The cutting table of a sheet cutter is a frame of two side tubes, 60 wide and 110 high, with inner faces 1560 mm apart. Between them we need ties, every 555 mm, to carry the notched combs in which the slats stand.

Measured from the middle of the table, the combs cross each tie at 0 and at 700 mm either side. Their undersides are 40 mm above the underside of the side tubes. The roof of a smoke duct peaks 94 mm below the combs.

With an 800 kg sheet on the table, the middle comb puts 925 N on a tie and the outer ones about 280 N each. Sag of a few millimetres does no harm, as the cutting head follows the sheet. Slag rains on everything. 750 a year.

The combs sit 40 mm above the frame's underside, so a 40 mm square tube fits flush between the two and nothing hangs below the frame. I take 40 x 40 x 4 in S235, sawn square to 1560 mm and welded to the side tubes.

The middle comb governs. Taken as simply supported, 925 N x 1560 / 4 = 361 N m. The section modulus is about 5800 mm³, so the stress is 62 MPa and the sag about 3 mm. The welded ends will reduce both. The outer combs stand 80 mm from the ends and add little.

A closed tube also keeps slag out and gives the combs a flat top to be welded to. It has no holes, so all five ties are the same and can go in either way round.

The part in OpenSCAD (millimetres):

```openscad
// Table tie.

$fn = 96;

TABLE_HALF = 840;
TABLE_TUBE = [60, 110];
TABLE_TIE = 40;
TIE_WALL = 4;
TABLE_INNER = TABLE_HALF - TABLE_TUBE[0];

module rounded_rectangle(width, height, radius) {
    offset(r = radius)
        square([width - 2 * radius, height - 2 * radius], center = true);
}

module box_tube(width, height, wall, length) {
    linear_extrude(length, center = true)
        difference() {
            rounded_rectangle(width, height, 1.5 * wall);
            rounded_rectangle(width - 2 * wall, height - 2 * wall, 0.5 * wall);
        }
}

rotate([90, 0, 0])
    box_tube(TABLE_TIE, TABLE_TIE, TIE_WALL, 2 * TABLE_INNER);
```
